- Column that joins a painting machine's indexing gearbox to the swinging table above it.
- It ends in two coaxial steel flanges. Each has a recess 89.2 mm in diameter and 3 mm deep, and the recess floors are 240.35 mm apart.
- Screw heads round each flange leave a clear circle of 119 mm.
- Six cables, the largest 9 mm thick, pass up the middle. The flange bores are 50 mm.
- Torque: up to 280 N m, reversing at every half turn.
- Bending: 88 N m when only one side carries its two 10 kg trays.
- Trays sit 636 mm from the axis. The column should add no more than 0.5 mm of movement there.
- Volume: 30 a year.

Stiffness at the trays matters more than strength here. A round tube of 88.9 mm fits the recesses with 0.3 mm of play. The mill may deliver it 1%, or 0.9 mm, over or under that size. A tube over 89.1 mm therefore has the last 4 mm of each end turned down to 88.9, and a bar through the flanges' 50 mm bores keeps them in line for welding where the tube is loose. With a 6.35 mm wall its polar moment is 2.82 million mm⁴.

280 N m over 240 mm then twists it by 0.0003 rad, or 0.2 mm at the trays. The one-sided load adds about 0.05 mm. The shear stress is only 4.4 MPa, and the wall gives the flange welds plenty of metal.

The bore is 76.2 mm, wider than the flanges' 50, so the tube's own ends offer the cables no edge. The tube is S235, sawn square at both ends to 240.35 mm, with no holes. Its ends bear on the recess floors and set the height of the table. It is powder coated after welding.

The model, in CadQuery:

```python
"""Table tube."""

import cadquery as cq

THICK_PLATE = 12.7
TUBE = 95.25
FLOOR = 95 + TUBE  # top of the base rails
BED_TOP = FLOOR + THICK_PLATE
INDEXER_HEIGHT = 285
FLANGE = 15
TABLE_TUBE = 88.9
TABLE_WALL = 6.35
ARM_Z = 765
TABLE_TUBE_LENGTH = ARM_Z - THICK_PLATE - BED_TOP - INDEXER_HEIGHT - 2 * (FLANGE - 3)

result = (
    cq.Workplane("XY")
    .circle(TABLE_TUBE / 2)
    .circle(TABLE_TUBE / 2 - TABLE_WALL)
    .extrude(TABLE_TUBE_LENGTH)
)
```
